- Front of a small peristaltic pump in a buoy's sampling rack. It keeps the tube in its track and fingers out, and staff must see the rotor turn while it is shut.
- Datum: the pump's axis, at the track's front face.
- The track is a 92 mm square block, 30 mm deep, with 8 mm corner radii and a 66 mm bore. Two 8.4 mm slots for the tube, open at the front face, run from the bore out through one side.
- Four M4 screws pass through it on a 76 mm square. Behind it come a 3 mm plate and nuts 2 mm thick; the screws in stock are 40 mm long.
- The rotor's end screw stops 1.3 mm behind the front face.
- No water pressure; splashes of sea water. It comes off at each change of tube.
- 20 a year.

Staff have to see the rotor, so the cover is clear, and with no pressure behind it a flat sheet is enough. Acrylic is clear, unharmed by sea water and cut cleanly by laser, with no tooling.

The thickness follows from the screws. Track, plate and nut take 35 mm of the 40, so a 4 mm cover lets the screw fill the nut and stand 1 mm out. A 6 mm one would leave the nut partly empty.

The back is plain. The rotor's end screw already clears the track's face by 1.3 mm, so no recess is needed. The outline repeats the track's 92 mm square with its 8 mm corners, which closes the tube's slots as well as the bore. The 4.5 mm holes give the screws play and leave 5.7 mm of acrylic to the edge, so it isn't stressed at a thin web.

The part in build123d (millimetres):

```python
"""Pump cover."""

from build123d import *

CLEAR = {3: 3.4, 4: 4.5, 5: 5.5, 6: 6.6, 8: 9, 12: 13}  # clearance holes
PUMP_SIDE = 92
PUMP_SCREWS = 76
PUMP_COVER_T = 4


def corners(length, width):
    return [(x * length / 2, y * width / 2) for x in (-1, 1) for y in (-1, 1)]


thickness = PUMP_COVER_T

with BuildPart() as plate:
    with BuildSketch():
        RectangleRounded(PUMP_SIDE, PUMP_SIDE, 8)
        with Locations(*corners(PUMP_SCREWS, PUMP_SCREWS)):
            Circle(CLEAR[4] / 2, mode=Mode.SUBTRACT)
    extrude(amount=thickness)

result = plate.part
```
